A steered drive unit must be halted at 95° to each side of straight ahead, should its control fail. A lug on the turning gearbox, 20 mm wide, reaches from 130 to 172 mm from the steering axis and lies 67 to 91 mm below a fixed 15 mm steel plate. That plate has a 13.5 mm hole for each stop, 165 mm from the axis and 103.7° from straight ahead. Between plate and lug turns a gear, and above it sits a bearing ring reaching 148 mm from the axis. The steering motor can press with 300 N m. Two stops go into each truck, 240 a year.

The hole's angle and the lug's width settle the diameter. Contact comes (30 + 20) / 2 = 25 mm before the centres meet, and at 165 mm radius that is 8.7°, so a 30 mm round post stops the lug at 95°. It clears the bearing ring by 2 mm.

It is 92 mm long, which covers the lug's full height. The push is 300 / 0.165 = 1.8 kN, on average 79 mm below the plate, so 144 N m reach the foot: 56 MPa around the thread. One M12 screw through the plate holds it. With about 40 kN of preload, the foot stays closed up to about 175 N m.

C45 bright bar already has the right diameter. It is sawn, both ends are turned, and one is tapped M12, 24 mm deep. Being round, it needs no particular angle when fitted.

The part in build123d (millimetres):

```python
"""Steering stop."""

import math
from build123d import *

PITCH = {3: 0.5, 4: 0.7, 5: 0.8, 6: 1.0, 8: 1.25, 10: 1.5, 12: 1.75, 16: 2.0, 18: 1.0, 22: 1.0}
STEER_STOP = (30, 92)


def outline(points, radius=0.0, grow=0.0):
    area = sum(a[0] * b[1] - b[0] * a[1] for a, b in zip(points, [*points[1:], points[0]]))
    with BuildSketch(mode=Mode.PRIVATE) as sketch:
        Polygon(*(points if area > 0 else points[::-1]), align=None)
        if radius:
            fillet(sketch.vertices(), radius)
        if grow:
            offset(amount=grow)
    return sketch.sketch


def boss(d, start, end, points=((0, 0),), on=Plane.XY, mode=Mode.ADD):
    with Locations(*(on.location * Pos(x, y, (start + end) / 2) for x, y in points)):
        Cylinder(d / 2, abs(end - start), mode=mode)


def bore(d, start, end, points=((0, 0),), on=Plane.XY):
    boss(d, start, end, points, on, Mode.SUBTRACT)


def tapped(d, start, end, points=((0, 0),), on=Plane.XY):
    """Blind threads, drilled three pitches deeper."""
    bore(d, start, end, points, on)
    bore(round(d - PITCH[d], 1), start, end + math.copysign(3 * PITCH[d], end - start), points, on)


def turned(*profile, on=Plane.XY, mode=Mode.ADD):
    """Revolves (diameter, height) points about the plane's normal."""
    revolve(on.location * (Plane.XZ * outline([(d / 2, z) for d, z in profile])), Axis(on.origin, on.z_dir), mode=mode)


d, length = STEER_STOP
with BuildPart() as part:
    turned((0, -length), (d - 2, -length), (d, 1 - length), (d, -0.5), (d - 1, 0), (0, 0))
    tapped(12, 0, -24)

result = part.part
```
